Background: this shell closes the top of a folding quadcopter, over its electronics and the two rear arm joints. We need 100,000 a year. Sizes in mm; z from the floor, y from the middle toward the tail.

Requirements
- Meet the lower shell at z 19.5, with 1.7 mm screws from below at (±19.7, -4), (±24, 56), (±38.4, 63.1) and the arm axes.
- Guide the rear arms on vertical axes at (±47.7, 57.3): knuckle top z 23.95, bore 4.6, swing 135°. An O-ring, 4 bore and 1.2 cord, lies on each knuckle and must stop rattle.
- Clamp a lug of each front cover, top face z 27.2, with a screw at (±14.8, -35).
- Meet these covers along a curve that runs in plan from (±27, -11.2) through (±17.2, -33) to (±5, -78), and end in front at the nose surround, whose face crosses z 17.2 at y -65.3 and leans 24° from upright, top forward.
- Pass a button, 16 × 8.5 with round ends, long side along y, centred at y 5. Its flange, 18 × 10.5, has its top at z 35.8 and must stay free.
- Clear a battery 33.2 wide, top z 22.1, at the tail.
- Let warm air out above the motor electronics.
- Carry 0.9 N of thrust per arm, 53 from its axis.

A curved skin with many bosses, at this volume, points to injection moulding. ABS 1.1 mm thick keeps it light, and all bosses hang from the roof so that the tool opens vertically.

Over each arm axis a half journal enters the knuckle. A 9.6 mm ring round it leaves 0.2 mm of end play, and its recess leaves 0.96 mm for the 1.2 mm O-ring. The ring is squeezed by a fifth and holds the knuckle down.

The button's opening is 16.4 × 8.9 mm, so there is 0.2 mm of play all round. A collar under the opening ends at z 36.2, 0.4 mm above the flange: the button can't fall out, and the shell can't hold it pressed.

Six slits on each side, 1 mm wide, vent the electronics. Spigots 1 mm long at four of the screws locate the shell on the lower one before the screws go in.

The part in CadQuery (millimetres):

```python
"""Top shell."""

import math
import cadquery as cq

ROTOR_PITCH = 180
ARM_ANGLE = 35
SEAM_Z = 19.5  # where the upper and lower shells meet
WALL = 1.1
DRAFT = 1
BOSS_DRAFT = 0.7
PIVOT_ALONG, PIVOT_ASIDE = 56.5, -2.5  # the fold axis on the arm's line; aside is positive away from the waist
REAR_FOLD = 135
COS, SIN = math.cos(math.radians(ARM_ANGLE)), math.sin(math.radians(ARM_ANGLE))
ARM_ORIGIN = ROTOR_PITCH / 2 * (1 - SIN / COS)  # where the arms' lines cross the centre line
FRONT = -1
REAR = 1
FUSELAGE = [(-90, 15, 29, 11, 2.2, 2.8), (-74, 17, 32, 9, 2.2, 2.8), (-62, 18.5, 34, 7.5, 2.2, 3), (-48, 20, 35.5, 6.5, 2.2, 3.5), (-28, 21.5, 37.3, 6, 2.2, 4),
            (-10, 22.5, 38, 6, 2.2, 4), (5, 22.5, 38, 6, 2.2, 4), (20, 22.5, 37.2, 6, 2.2, 4), (35, 22, 35.5, 6, 2.2, 4), (48, 21.5, 33.2, 6, 2.5, 4), (66, 21, 30.2, 6, 3.8, 4)]
SHOULDER = [(0, 11, 29.5, 11.5, 4.5, 4.5), (24, 10.5, 29.5, 11.5, 4.5, 4.5), (40, 10.2, 29, 12, 4.5, 4.5), (66, 9, 27.2, 13, 4.5, 4.5)]
WING = [(0, 24, 32, 10, 3.6, 3.6), (20, 20, 30.5, 10, 3.6, 3.6), (35, 16, 29, 11, 3.6, 3.6), (50, 12.3, 27.5, 12, 3.6, 3.6), (66, 8.5, 26, 13, 3.8, 3.8)]
FUSELAGE_ENDS = ((-72, 14), (55, 8))  # where each end starts to close, and over what length
SHOULDER_ENDS = ((24, 14), (58.5, 5.2))
WING_ENDS = ((26, 22), (59.5, 4.7))
SHOULDER_BLEND, WING_BLEND = 6, 6  # the higher, the tighter the fillet into the fuselage
BUTTON_Y, BUTTON_L, BUTTON_W = 5, 16, 8.5


def on_arm(along, aside, end):
    """The plan position of a point given along and beside the line of the left front or rear arm."""
    return along * COS - aside * SIN, end * (ARM_ORIGIN + along * SIN + aside * COS)


RIBS = [((6, -86), (2, -75), (0.5, -46)), ((15, -82), (6, -72), (1.5, -44)), ((17, -68), (8, -63), (2.5, -41)), ((19, -58), (9, -52), (3.5, -38)),
        *((on_arm(*rim, FRONT), on_arm(*heel, FRONT), knee) for rim, heel, knee in [
            ((33, 13), (21, 7), (4, -35)), ((38, 10), (33, 4.5), (4.5, -33.5)), ((49, 10), (46, 4), (5, -32.5)), ((59, 9.5), (55, 3.8), (5.5, -31.5)),
            ((64, 8), (58, 2.8), (6.2, -30.5)), ((64, 0), (58.5, 0), (7, -29.5)), ((64, -8), (58, -2.8), (8, -28.5)), ((59, -9.5), (55, -3.8), (9.2, -27.5)),
            ((47, -10), (45, -4), (11, -25.5)), ((33, -11), (31, -5), (13, -22.5)), ((21, -12), (18, -6.5), (14, -18))]),
        ((23, -20), (14.5, -20), (13.5, -11)), ((23, -7), (13, -7), (12, -2)), ((23, 7), (13, 8), (12, 8)), ((28, 19), (17, 23), (13, 17)),
        *((on_arm(*rim, REAR), on_arm(*heel, REAR), knee) for rim, heel, knee in [
            ((35, -17), (32, -7), (13.5, 23)), ((49, -13), (46, -5), (12.5, 26.5)), ((59, -10), (55, -4), (11.2, 29)), ((64, -8), (58, -2.8), (10, 30.5)),
            ((64, 0), (58.5, 0), (9, 32)), ((64, 8), (58, 2.8), (8.2, 33.5)), ((59, 10), (55, 4), (7.4, 35)), ((48, 13), (45, 5), (6.4, 36)), ((36, 17), (32, 7), (5, 37))]),
        ((14, 62), (12, 51), (3.2, 37)), ((5, 62), (4, 52), (1, 37))]
WATERLINES = 22


def between(rows, place):
    """The sizes at a place, on a smooth curve through the rows."""
    place = min(max(place, rows[0][0]), rows[-1][0])
    k = min(sum(row[0] <= place for row in rows), len(rows) - 1) - 1
    before, a, b, after = rows[max(k - 1, 0)], rows[k], rows[k + 1], rows[min(k + 2, len(rows) - 1)]
    step = b[0] - a[0]
    t = (place - a[0]) / step
    return [(1 + 2 * t) * (1 - t) ** 2 * a[i] + t * t * (3 - 2 * t) * b[i]
            + step * t * (1 - t) * ((1 - t) * (b[i] - before[i]) / (b[0] - before[0]) - t * (after[i] - a[i]) / (after[0] - a[0])) for i in range(1, len(a))]


def share(rows, ends, along, aside, rise):
    """How far out a point lies in a body of rows: 0 on its axis, 1 on its surface."""
    half, top, _, power, _ = between(rows, along)
    high = top - SEAM_Z
    past = max((ends[0][0] - along) / ends[0][1], (along - ends[1][0]) / ends[1][1], 0)
    plan = (abs(aside / half) ** 3.5 + past ** 3.5) ** (1 / 3.5)
    return (plan ** power + abs(rise / high) ** power) ** (1 / power) + plan * 0.03 * rise / half + 1e-9


def outward(point):
    """The same for the whole airframe: fuselage, wings and shoulders, blended into each other."""
    x, y, rise = point
    limbs = lambda rows, ends, end: [share(rows, ends, u * COS + (end * y - ARM_ORIGIN) * SIN, (end * y - ARM_ORIGIN) * COS - u * SIN, rise) for u in (x, -x)]
    blend = lambda shares, tight: sum(s ** -tight for s in shares) ** (-1 / tight)
    rear = blend([share(FUSELAGE, FUSELAGE_ENDS, y, x, rise), *limbs(WING, WING_ENDS, REAR)], WING_BLEND)
    return blend([rear, *limbs(SHOULDER, SHOULDER_ENDS, FRONT)], SHOULDER_BLEND)


def on_skin(start, way):
    """Where a ray from inside meets the skin, and the skin's normal there."""
    at = lambda far: [s + far * w for s, w in zip(start, way)]
    far = 1.0
    while outward(at(far + 2)) < 1:
        far += 2
    for _ in range(4):
        here = outward(at(far + 1))
        far -= (here - 1) * 0.001 / (outward(at(far + 1.001)) - here)
    x, y, rise = at(far + 1)
    normal = cq.Vector(*(outward(p) - 1 for p in ((x + 0.001, y, rise), (x, y + 0.001, rise), (x, y, rise + 0.001))))
    return cq.Vector(x, y, SEAM_Z + rise), normal.normalized()


def skin_z(x, y):
    return on_skin((x, y, 0), (0, 0, 1))[0].z


def waterlines():
    """Points and normals of the left half's waterlines, from the seam to the crown."""
    ribs = [[cq.Vector(*p) for p in rib] for rib in RIBS]
    ribs = [[cq.Vector(-p.x, p.y) for p in ribs[0]], *ribs, [cq.Vector(-p.x, p.y) for p in ribs[-1]]]
    ribs = [[p * ((1 - t) ** 2 / 2) + q * (0.5 + t - t * t) + r * (t * t / 2) for p, q, r in zip(a, b, c)] for a, b, c in zip(ribs, ribs[1:], ribs[2:]) for t in (0.25, 0.75)]
    lines = [[] for _ in range(WATERLINES)]
    for k, (rim, heel, knee) in enumerate(ribs):
        out, turn = (rim - heel).normalized(), math.pi * (k + 0.5) / len(ribs)
        crown = cq.Vector(3.2 * math.sin(turn), BUTTON_Y - 6 * math.cos(turn))
        for i, line in enumerate(lines):
            v = i / (WATERLINES - 1)
            lift, late = math.pi / 2 * math.sin(math.pi / 2 * min(v / 0.55, 1)), max(v - 0.15, 0) / 0.85
            w = late * late * 1.7 / (0.7 + late)
            start = heel * (1 - w) ** 3 + knee * (3 * w * (1 - w)) + crown * w ** 3
            line.append(on_skin((start.x, start.y, 0), (out.x * math.cos(lift), out.y * math.cos(lift), math.sin(lift))))
    return lines


skin_lines = waterlines()


def skin(depth=0.0):
    """The upper outer body, lofted through its waterlines; with a depth, the smaller body that lies so far under the skin and reaches past the seam."""
    lines = [[point - normal * depth for point, normal in line] for line in skin_lines]
    for k, level in ((0, SEAM_Z - depth / 3), (-1, sum(p.z for p in lines[-1]) / len(lines[-1]))):
        lines[k] = [cq.Vector(p.x, p.y, level) for p in lines[k]]
    loops = [line + [cq.Vector(-p.x, p.y, p.z) for p in line[::-1]] for line in lines]
    return cq.Solid.makeLoft([cq.Wire.assembleEdges([cq.Edge.makeSpline(loop, periodic=True, parameters=list(range(len(loop) + 1)))]) for loop in loops])


PILOT_D = 1.3
BOSS_D = 3.6
SPIGOT = 1
PILOT_TOP = 24.2
HULL_SCREWS = [(19.7, -4), (24, 56)]
FRAME_SCREW = (14.8, -35)
TIP_SCREW = (-4.3, 10.1)  # from the fold axis
KNUCKLE_R, KNUCKLE_HALF = 6.6, 4.45
JOURNAL_D = 4.4
END_PLAY = 0.2
THRUST_D = 9.6
PRELOAD_GAP = 0.96
SLOT_HALF, SLOT_R, SLOT_B = 4.7, 4.2, 10.1
LUG_A, LUG_HALF = -0.7, 2.5
ROOT_B = (-6.3, 9.8)
NECK_A = 40
NECK_HALF_W = 4.5
MOTOR_B = -PIVOT_ASIDE
BEAM_TAPER = math.degrees(math.atan2(MOTOR_B - NECK_HALF_W - ROOT_B[0], NECK_A - LUG_A))
STOP_D, STOP_REACH = 4.2, 18  # the post that stops the folded arm
SHOULDER_EDGE = [(27, -11.2), (22.6, -11.4), (20.3, -13.4), (18.4, -20), (17.2, -33), (15, -46), (12.8, -53.5), (10, -58.8), (7, -62.7), (5.4, -66.5), (5, -78)]
NOSE_Y, NOSE_Z, NOSE_LEAN = -65.3, 17.2, 24  # the leaning face that the surround sits on
SLITS, SLIT_PITCH, SLIT_ANGLE, SLIT_FIRST, SLIT_L = 6, 4.6, 42, (17.5, 28.8), 16
SLIT_W = 1
BUTTON_PLAY, COLLAR_Z = 0.2, 36.2
PACK_W = 33.2
PACK_Z = (8.6, 22.1)
PACK_PLAY = 0.3
BAY_SIDE = PACK_W / 2 + PACK_PLAY
COVER_LUG_Z = (24.2, 27.2)
RIB_T = 1


def peg(at, root, tip, d, draft=DRAFT):
    """A round boss or core pin from its root height to its tip height, d across at the tip."""
    base, way = cq.Vector(*at, root), cq.Vector(0, 0, math.copysign(1, tip - root))
    if not draft:
        return cq.Solid.makeCylinder(d / 2, abs(tip - root), base, way)
    return cq.Solid.makeCone(d / 2 + abs(tip - root) * math.tan(math.radians(draft)), d / 2, abs(tip - root), base, way)


def pad(x, y, root, tip, draft=DRAFT):
    """A rib or pocket from its root height to its tip height, where it spans x and y."""
    grow = abs(tip - root) * math.tan(math.radians(draft))
    (x0, x1), (y0, y1) = sorted(x), sorted(y)
    return cq.Solid.makeLoft([cq.Wire.makePolygon([(x0 - g, y0 - g, z), (x1 + g, y0 - g, z), (x1 + g, y1 + g, z), (x0 - g, y1 + g, z)], close=True) for g, z in ((grow, root), (0, tip))], True)


def both(shapes):
    """Features of the left side with their twins on the right."""
    return [*shapes, *(s.mirror("YZ") for s in shapes)]


def turned(point, angle):
    c, s = math.cos(math.radians(angle)), math.sin(math.radians(angle))
    return point[0] * c - point[1] * s, point[0] * s + point[1] * c


def at_pivot(point):
    return on_arm(PIVOT_ALONG + point[0], PIVOT_ASIDE + point[1], REAR)


def arm_slot():
    """The room that the left rear arm sweeps, and the notch that its lug stops in."""
    limit = (
        cq.Workplane("YZ").workplane(offset=-40)
        .polyline([(SLOT_B - 0.2, 8), (-40, 8), (-40, -8), (SLOT_B + 0.2, -8)]).close()
        .extrude(54)
    )
    return (
        cq.Workplane("YZ").workplane(offset=-30)
        .center(20 - KNUCKLE_R - 0.8, 0)
        .rect(40, 2 * SLOT_HALF)
        .extrude(66)
        .edges("|X").fillet(SLOT_R)
        .rotate((0, 0, 0), (0, 0, 1), BEAM_TAPER - REAR_FOLD)
        .intersect(limit)
        .union(pad((LUG_A, 10), (SLOT_B - 1, 15), -LUG_HALF, LUG_HALF, 0))
        .rotate((0, 0, 0), (0, 0, 1), ARM_ANGLE)
        .translate((*at_pivot((0, 0)), SEAM_Z))
        .val()
    )


def nose_y(z):
    return NOSE_Y - (z - NOSE_Z) * math.tan(math.radians(NOSE_LEAN))


def ahead_of_nose(half=23, bottom=2, top=42):
    return (
        cq.Workplane("YZ")
        .polyline([(nose_y(bottom), bottom), (nose_y(top), top), (-100, top), (-100, bottom)]).close()
        .extrude(half, both=True)
        .val()
    )


def shoulder_zone():
    """The plan of the left shoulder cover."""
    return (
        cq.Workplane("XY")
        .spline(SHOULDER_EDGE)
        .lineTo(SHOULDER_EDGE[-1][0], -92)
        .lineTo(70, -92)
        .lineTo(70, SHOULDER_EDGE[0][1])
        .close()
        .extrude(45)
        .val()
    )


def pack_mouth():
    return pad((-BAY_SIDE, BAY_SIDE), (52, 66), SEAM_Z - 1, PACK_Z[1] + PACK_PLAY)


def upper_boss(at):
    return peg(at, skin_z(*at) + 2, SEAM_Z - 0.5, BOSS_D, BOSS_DRAFT)


def pilot(at, mouth=SEAM_Z - SPIGOT - 0.1, end=PILOT_TOP):
    return peg(at, mouth, end, PILOT_D - 0.04, BOSS_DRAFT)


def spigot(at):
    return peg(at, SEAM_Z + 0.3, SEAM_Z - SPIGOT, BOSS_D - 0.2, 0)


def fold_stop():
    """Where the post stands that the folded arm's flank meets."""
    flank = (ROOT_B[0] - LUG_A * math.tan(math.radians(BEAM_TAPER))) * math.cos(math.radians(BEAM_TAPER))
    return at_pivot(turned((STOP_REACH, flank - STOP_D / 2 - 0.02), BEAM_TAPER - REAR_FOLD))


def half_journal(axis, root):
    """The top shell's half of the journal, with a lead-in at the seam."""
    return [peg(axis, root, SEAM_Z + 0.4, JOURNAL_D - 0.1, BOSS_DRAFT), peg(axis, SEAM_Z + 0.4, SEAM_Z - 0.2, JOURNAL_D - 1.3, 45)]


def upper_pivot():
    """Half journal, thrust ring with the O-ring's recess, tip boss and half fold stop in a top shell, and their holes."""
    axis, tip, face = at_pivot((0, 0)), at_pivot(TIP_SCREW), SEAM_Z + KNUCKLE_HALF + END_PLAY
    ring = peg(axis, face + 4, face, THRUST_D, 0).cut(peg(axis, face - 1, SEAM_Z + KNUCKLE_HALF + PRELOAD_GAP, THRUST_D - 2 * RIB_T, 0))
    inside = [ring, *half_journal(axis, face + 3), upper_boss(tip), peg(fold_stop(), face + 7, SEAM_Z - 0.5, STOP_D - 0.04, BOSS_DRAFT)]
    return inside, [pilot(axis, end=PILOT_TOP + 0.8), pilot(tip), peg(fold_stop(), SEAM_Z - 1, face, STOP_D - 2 * WALL, BOSS_DRAFT)]


pivot, pivot_pilots = upper_pivot()
frame_boss = peg(FRAME_SCREW, skin_z(*FRAME_SCREW) + 2, COVER_LUG_Z[1], BOSS_D, BOSS_DRAFT)
collar = (
    cq.Workplane("XY", origin=(0, BUTTON_Y, COLLAR_Z))
    .slot2D(BUTTON_L + 2.6, BUTTON_W + 2.6, 90)
    .extrude(3)
    .val()
)
room = (
    skin(WALL)
    .fuse(*both([arm_slot()]), pack_mouth()).clean()
    .cut(*both([*pivot, *map(upper_boss, HULL_SCREWS), frame_boss]), collar).clean()
)
shell = (
    skin()
    .cut(room).clean()
    .cut(*both([shoulder_zone()])).clean()
    .cut(ahead_of_nose()).clean()
    .fuse(*both([spigot(at) for at in HULL_SCREWS])).clean()
    .cut(*both([*pivot_pilots, *map(pilot, HULL_SCREWS), pilot(FRAME_SCREW, COVER_LUG_Z[1] - 0.1, COVER_LUG_Z[1] + 4.2)])).clean()
)

# Button opening and vent slits
openings = (
    cq.Workplane("XY", origin=(0, 0, PILOT_TOP + 2))
    .moveTo(0, BUTTON_Y)
    .slot2D(BUTTON_L + 2 * BUTTON_PLAY, BUTTON_W + 2 * BUTTON_PLAY, 90)
)
for hand in (1, -1):
    for k in range(SLITS):
        openings = (
            openings
            .moveTo(hand * (SLIT_FIRST[0] - max(k - 3, 0) * 0.8), SLIT_FIRST[1] + k * SLIT_PITCH)
            .slot2D(SLIT_L - max(k - 2, 0) * 1.5, SLIT_W, hand * SLIT_ANGLE)
        )

result = cq.Workplane(obj=shell).cut(openings.extrude(14))
```
